The last gear of a steering servo, with the shaft that carries the steering arm. Datum: wheel underside on the axis, z up, mm.
- Driven at 10.75 centres by a hardened pinion: 10 teeth, module 0.5, 25°, shift +0.2, z = -0.1 to 4.9. Above it, on the same axis, turns a 14.5 diameter wheel, z = 4.9 to 7.3.
- Ball bearings: 7 x 13 x 3 at z = -2 to 1, on a fixed spigot; 6 x 10 x 2.5 at z = 7.6 to 10.1, outer ring fixed.
- A shaft seal, 6 bore, runs at z = 10.1 to 11.2.
- Arm: 25-tooth spline, 5.9 diameter, from z = 12 up; M3 x 6 screw.
- Position sensor from below: 3 mm plastic shaft with flats 2.0 apart, tip at z = 3.0; no lost motion.
- A 2 x 5 spring pin, 6 from the axis, must meet fixed stops above z = 4.9: 347 N. At mid-travel it stands opposite the pinion, in line with the sensor's flats; the stops are a quarter turn to each side.
- 2.08 N m at stall. Greased inside, wet outside.
- 50,000 yearly.

One piece from wheel to spline leaves no joint to slip at 2.08 N m. It is turned from phosphor bronze bar, then hobbed and milled. Bronze runs well against the hardened pinion and needs no heat treatment that would move the bearing seats.

The wheel has 33 teeth over 4.5 mm. A 14.8 mm skirt below holds the larger bearing's outer ring, with 0.01 mm of play so that it slides on. Above, the shaft is 6.6 mm thick, which lets the neighbouring wheel pass 0.2 mm away, then 5.99 mm for the upper bearing and the seal. The spline's vees start above the seal, so its track stays plain.

In torsion the weakest section is the 5.2 mm spline root round the M3 thread: 16 x 2,080 x 5.2 / (π(5.2⁴ - 3⁴)) = 85 MPa. The screw hole is blind, with over 4 mm of metal above the sensor's slot, so water can't follow it. That slot is 1.95 mm wide and grips the flats. The stop pin sits 2.8 mm deep and stands 2.2 mm proud.

CAD program (CadQuery, mm):

```python
"""Output gear, built on the wheel's underside, z up.

The constants that end in _Z or _TOP count from the case's upper seam, 0.75 mm below that."""

import math
import cadquery as cq

LEAD_IN = 0.3
SLIP = 0.05  # how far the spline's cutting vee reaches past the shaft's surface
STAGES = [(0.3, 9, 45), (0.3, 11, 49), (0.4, 10, 35), (0.5, 10, 33)]
TOOTH_FORMS = [(20, 0.4, 0.02), (20, 0.4, 0.02), (20, 0.4, 0.015), (25, 0.2, 0.01)]
DECK_Z = -5.5
LEAST_WALL = 0.8
THRUST_GAP, GEAR_GAP = 0.05, 0.4
BUSH_L = 1.8
BUSH_PROUD = 0.25
RING_PLAY = 0.01
FIRST_FACE, SECOND_FACE, THIRD_FACE, OUTPUT_FACE = 1.2, 1.5, 2.4, 4.5
EDGE = 0.15  # chamfer of the small turned pieces
DECK_BUSH_Z = DECK_Z + LEAST_WALL
FIRST_Z = DECK_BUSH_Z + BUSH_L + THRUST_GAP
SECOND_Z = FIRST_Z + FIRST_FACE + GEAR_GAP
THIRD_Z = SECOND_Z + SECOND_FACE + GEAR_GAP
OUTPUT_Z = THIRD_Z + 2 * THRUST_GAP
OUTPUT_TOP = OUTPUT_Z + OUTPUT_FACE
THIRD_WHEEL_Z = OUTPUT_TOP + GEAR_GAP
TRAIN_TOP = THIRD_WHEEL_Z + THIRD_FACE
LOWER_BEARING, UPPER_BEARING = (7, 13, 3), (6, 10, 2.5)
LOWER_BEARING_Z, UPPER_BEARING_Z = SECOND_Z, TRAIN_TOP + THRUST_GAP + BUSH_PROUD
LOWER_SEAT = LOWER_BEARING[1] + RING_PLAY
JOURNAL_D = UPPER_BEARING[0] - RING_PLAY
END_FLOAT = 0.1  # under the upper bearing's inner ring, so that closing the case never clamps the balls
RING_RELIEF = 0.2  # a shoulder touches one ring only
SHOULDER_D, SHOULDER_R = 6.6, 0.2
SKIRT_D, SKIRT_H = 14.8, OUTPUT_Z - LOWER_BEARING_Z  # holds the lower bearing below the teeth
SPLINE_TEETH, SPLINE_D, SPLINE_ROOT_D = 25, 5.9, 5.2
SPLINE_Z, SPLINE_TOP, SPLINE_CHAMFER = 12.6, 16.9, 0.3
HORN_THREAD, HORN_PITCH, HORN_THREAD_L, HORN_DRILL_L = 3, 0.5, 6.0, 7.5
POT_FLATS, POT_PRESS = 2.0, 0.05  # across the flats of the potentiometer's plastic shaft, and their interference
SOCKET_W, SOCKET_L, SOCKET_DEPTH = POT_FLATS - POT_PRESS, 4.4, 2.1  # slot for the potentiometer's flats
SOCKET_Z = LOWER_BEARING_Z + LOWER_BEARING[2] + RING_RELIEF
STOP_D = 2
STOP_R = 6.0
STOP_DEPTH = 2.8


def tip_d(module, teeth, shift):
    return module * (teeth + 2 + 2 * shift)


def wheel_teeth(stage):
    (module, _, teeth), (angle, shift, backlash) = STAGES[stage], TOOTH_FORMS[stage]
    return module, teeth, -shift, angle, backlash


def gear_outline(module, teeth, shift, angle, backlash):
    """Involute spur teeth, the first of them on +x."""
    alpha = math.radians(angle)
    tip = tip_d(module, teeth, shift) / 2
    root, base = tip - 2.25 * module, module * teeth / 2 * math.cos(alpha)
    thickness = module * (math.pi / 2 + 2 * shift * math.tan(alpha)) - backlash
    foot = root + 0.25 * module  # the root is rounded below this
    radii = [foot + (tip - foot) * (k / 4) ** 1.5 for k in range(5)]

    def point(radius, tooth, side):
        roll = math.acos(min(base / radius, 1))
        half = thickness / (module * teeth) + math.tan(alpha) - alpha - math.tan(roll) + roll
        turn = 2 * math.pi * tooth / teeth + side * half
        return radius * math.cos(turn), radius * math.sin(turn)

    outline = cq.Workplane("XY").moveTo(*point(foot, 0, -1))
    for tooth in range(teeth):
        outline = (
            outline.spline([point(r, tooth, -1) for r in radii[1:]], includeCurrent=True)
            .threePointArc(point(tip, tooth, 0), point(tip, tooth, 1))
            .spline([point(r, tooth, 1) for r in radii[-2::-1]], includeCurrent=True)
            .threePointArc(point(root, tooth + 0.5, 0), point(foot, tooth + 1, -1))
        )
    return outline.close()


def turned(points):
    """A turned piece from its half section (radius, z)."""
    return cq.Workplane("XZ").polyline(points).close().revolve(360, (0, 0, 0), (0, 1, 0))


def output_section():
    """The turned outline of the output gear above its wheel, from the wheel's underside."""
    shoulder, seat, spline = SHOULDER_D / 2, JOURNAL_D / 2, SPLINE_D / 2
    points = [(shoulder, OUTPUT_TOP), (shoulder, UPPER_BEARING_Z - END_FLOAT), (seat, UPPER_BEARING_Z - END_FLOAT), (seat, SPLINE_Z - LEAD_IN),
              (spline, SPLINE_Z), (spline, SPLINE_TOP - SPLINE_CHAMFER), (spline - SPLINE_CHAMFER, SPLINE_TOP)]
    return [(r, z - OUTPUT_Z) for r, z in points]


def spline_flute():
    """One vee of the spline, on +x, rising from z = 0; below that it runs out as a half cone."""
    root, reach = SPLINE_ROOT_D / 2, (JOURNAL_D - SPLINE_ROOT_D) / 2 + SLIP
    vee = (
        cq.Workplane("XY")
        .polyline([(root, 0), (root + reach, -reach), (root + reach, reach)])
        .close()
        .extrude(SPLINE_TOP - SPLINE_Z)
    )
    runout = (
        cq.Workplane("XY")
        .polyline([(root, 0), (root + reach, -reach), (root + reach, 0)])
        .close()
        .revolve(180, (0, 0, 0), (1, 0, 0))
    )
    return vee.union(runout)


def ring_wall(size):
    return (size[1] - size[0]) / 8


seat, seat_top, ring = LOWER_SEAT / 2, LOWER_BEARING[2] - SKIRT_H, ring_wall(LOWER_BEARING)
top = SPLINE_TOP - OUTPUT_Z
gear = (
    gear_outline(*wheel_teeth(3))
    .extrude(OUTPUT_FACE)
    .union(turned([(0, OUTPUT_FACE), *output_section(), (0, top)]))
)
reach = SHOULDER_D / 2 + 0.1
gear = gear.edges(
    cq.selectors.BoxSelector((-reach, -reach, OUTPUT_FACE - 0.1), (reach, reach, OUTPUT_FACE + 0.1), boundingbox=True)
).fillet(SHOULDER_R)
gear = gear.union(cq.Workplane("XY").circle(SKIRT_D / 2).extrude(-SKIRT_H))

flute = spline_flute().val()
gear = gear.cut(
    cq.Workplane("XY", origin=(0, 0, SPLINE_Z - OUTPUT_Z))
    .polarArray(0, 0, 360, SPLINE_TEETH)
    .eachpoint(lambda loc: flute.moved(loc), useLocalCoordinates=True)
)

# Seat of the lower bearing, slot for the potentiometer, hole of the stop pin
gear = gear.cut(
    turned([(0, -SKIRT_H), (seat + LEAD_IN, -SKIRT_H), (seat, LEAD_IN - SKIRT_H), (seat, seat_top), (seat - ring, seat_top),
            (seat - ring, seat_top + RING_RELIEF), (0, seat_top + RING_RELIEF)])
)
gear = gear.cut(
    cq.Workplane("XY", origin=(0, 0, SOCKET_Z - OUTPUT_Z)).slot2D(SOCKET_L, SOCKET_W).extrude(SOCKET_DEPTH)
)
gear = gear.cut(
    cq.Workplane("XY", origin=(-STOP_R, 0, OUTPUT_FACE)).circle(STOP_D / 2).extrude(-STOP_DEPTH)
)

# Thread of the horn screw
core = (HORN_THREAD - HORN_PITCH) / 2
gear = gear.cut(
    turned([(0, top), (HORN_THREAD / 2 + EDGE, top), (HORN_THREAD / 2, top - EDGE), (HORN_THREAD / 2, top - HORN_THREAD_L), (core, top - HORN_THREAD_L),
            (core, top - HORN_DRILL_L), (0, top - HORN_DRILL_L - 0.6 * core)])
)

result = gear
```
